A pipetting robot's bridge reaches forward from a single member at the rear. That member is the subject here.

Datum: the lower rail's centreline on the front face, at mid-length.
- Two profile rails, 860 mm long, lie on the front face at heights 0 and 110. Each has 15 M4 screws at 60 mm pitch.
- Side frames 892 mm apart hold the ends, with four M6 screws each at depths 7 and 53 mm, heights -13 and 123.
- Also on the front: a motor bracket (M5 at -406 mm, heights 38 and 72), 8 mm stop pins at -340.7 and +427.7, and an M4 x 0.5 switch at -321, these three at height 12.5. The switch's lead leaves below.
- Room: heights -30 to 147, depth 63.
- Load: 160 N upward, 600 mm in front of the face. The bridge may move there by 0.3 mm at most.
- 200 a year.

The load twists this member far more than it bends it: 160 N at 630 mm from the middle of the section is 101 N·m. That calls for a large closed section. I choose a box 60 mm deep and 150 mm high.

At 200 a year, 178 m of profile are needed, enough for an extrusion die. The alloy is 6063-T6, anodised. An extruded face may wind by 1 mm across its 150 mm over this length, which would tip the bridge by 4 mm at 600 mm in front as it travels. So the die leaves the front 1 mm thicker, and it is milled flat to 0.05 mm before it is drilled and anodised. Three walls are 6 mm. The front is 8 mm, so that M4 rail screws find at least one and a half diameters of thread, and the pressed stop pins a proper seat. Square lands in the four corners take the M6 end screws, tapped 14 mm deep, so no end plates are needed.

The torsion constant is 3.90 x 10⁶ mm⁴. With both ends held, mid-span turns by 101,000 x 892 / (4 x 26,000 x 3.90 x 10⁶) = 0.00022 rad, or 0.14 mm at the load.

That sum takes the section to stay square. But the rails push and pull on the front wall alone, and with no ribs inside, the walls bend and let the box rack. Reckoned as a beam on an elastic bed, back, top and bottom walls of 4 mm would let the front turn by about 0.0003 rad more, or 0.17 mm at the load. With 0.18 mm of twist the sum would be about 0.35 mm, which misses the limit of 0.3 mm by about 0.05 mm. So these three walls are 6 mm. With the front at 8 mm either way, the section is then about 2.3 times as stiff against racking, and on such a bed the turn falls with the 3/4 power of that stiffness: 0.17 / 2.3^0.75 = 0.09 mm. The sum is about 0.14 + 0.09 = 0.23 mm, within the limit.

An 8 mm hole in the underside lets the switch's lead out.

The part in CadQuery (millimetres):

```python
"""Beam. The brief's datum lies at (0, 330, 590) here; depth runs along +Y and height along +Z."""

import cadquery as cq

SIDES = (-1, 1)
PITCH = {2: 0.4, 2.5: 0.45, 3: 0.5, 4: 0.7, 5: 0.8, 6: 1, 6.35: 0.907, 8: 1.25}
TIGHT = -0.03
SWITCH_D = 4
SWITCH_PITCH = 0.5
FRAME_X = 446
BLOCK_L = 61.4
RAIL_PITCH = 60
HOME_OFF = 15
HOME_BESIDE = 12.5
BEAM_Y, BEAM_BACK, BEAM_Z, BEAM_TOP = 330, 390, 570, 720
BEAM_BOLTS = [(y, z) for y in (BEAM_Y + 7, BEAM_BACK - 7) for z in (BEAM_Z + 7, BEAM_TOP - 7)]
X_RAIL_L, X_RAILS_Z, X_BLOCKS, X_SCREW, X_MOTOR_X = 860, (590, 700), (-40, 52), (274, 645), -384
X_REACH, X_STOP_Z = (-266, 341), X_RAILS_Z[0] + HOME_BESIDE
X_SWITCH, X_SWITCH_LEAD = (X_REACH[0] + X_BLOCKS[0] - HOME_OFF, X_STOP_Z), (-300, 360)
X_BRACKET_BOLTS = [(X_MOTOR_X - 22, X_SCREW[1] + s * 17) for s in SIDES]
X_STOPS = [(x + at + s * (BLOCK_L / 2 + 4), X_STOP_Z) for s, x, at in zip(SIDES, X_REACH, X_BLOCKS)]


def rail_holes(length):
    count = int((length - 12) // RAIL_PITCH) + 1
    return [(k - (count - 1) / 2) * RAIL_PITCH for k in range(count)]


def rounds(plane, points, d, length):
    """Cylinders that start on a face, and run into it."""
    return plane.pushPoints(points).circle(d / 2).extrude(-length)


def tap(body, plane, points, d, depth, pitch=0):
    """A thread, coarse unless a pitch is given, and the core hole under it: three pitches more."""
    body = body.cut(rounds(plane, points, d, depth))
    return body.cut(rounds(plane, points, core(d, pitch), depth + 3 * (pitch or PITCH[d])))


def core(d, pitch=0):
    return round((d - (pitch or PITCH[d])) * 20) / 20


wall, face, lump = 6, 8, 14  # with walls of 4 the box would rack too far
section = cq.Workplane("YZ", origin=(-FRAME_X, 0, 0))
front = cq.Workplane("XZ", origin=(0, BEAM_Y, 0))
left = cq.Workplane("ZY", origin=(-FRAME_X, 0, 0))
right = cq.Workplane("YZ", origin=(FRAME_X, 0, 0))

# for the end screws
lumps = section.pushPoints(BEAM_BOLTS).rect(lump - 2, lump - 2).extrude(2 * FRAME_X)
hollow = (
    section.moveTo((BEAM_Y + face + BEAM_BACK - wall) / 2, (BEAM_Z + BEAM_TOP) / 2)
    .rect(BEAM_BACK - BEAM_Y - face - wall, BEAM_TOP - BEAM_Z - 2 * wall)
    .extrude(2 * FRAME_X)
    .cut(lumps)
)
beam = (
    section.moveTo((BEAM_Y + BEAM_BACK) / 2, (BEAM_Z + BEAM_TOP) / 2)
    .rect(BEAM_BACK - BEAM_Y, BEAM_TOP - BEAM_Z)
    .extrude(2 * FRAME_X)
    .edges("|X")
    .fillet(2)
    .cut(hollow)
)

beam = tap(beam, left, [(z, y) for y, z in BEAM_BOLTS], 6, 14)
beam = tap(beam, right, BEAM_BOLTS, 6, 14)
beam = tap(beam, front, [(x, z) for x in rail_holes(X_RAIL_L) for z in X_RAILS_Z], 4, face)
beam = tap(beam, front, X_BRACKET_BOLTS, 5, face)
beam = beam.cut(rounds(front, X_STOPS, 8 + TIGHT, face))
beam = tap(beam, front, [X_SWITCH], SWITCH_D, face, pitch=SWITCH_PITCH)
beam = beam.cut(
    cq.Workplane("XY", origin=(0, 0, BEAM_Z)).pushPoints([X_SWITCH_LEAD]).circle(8 / 2).extrude(wall)
)

result = beam
```
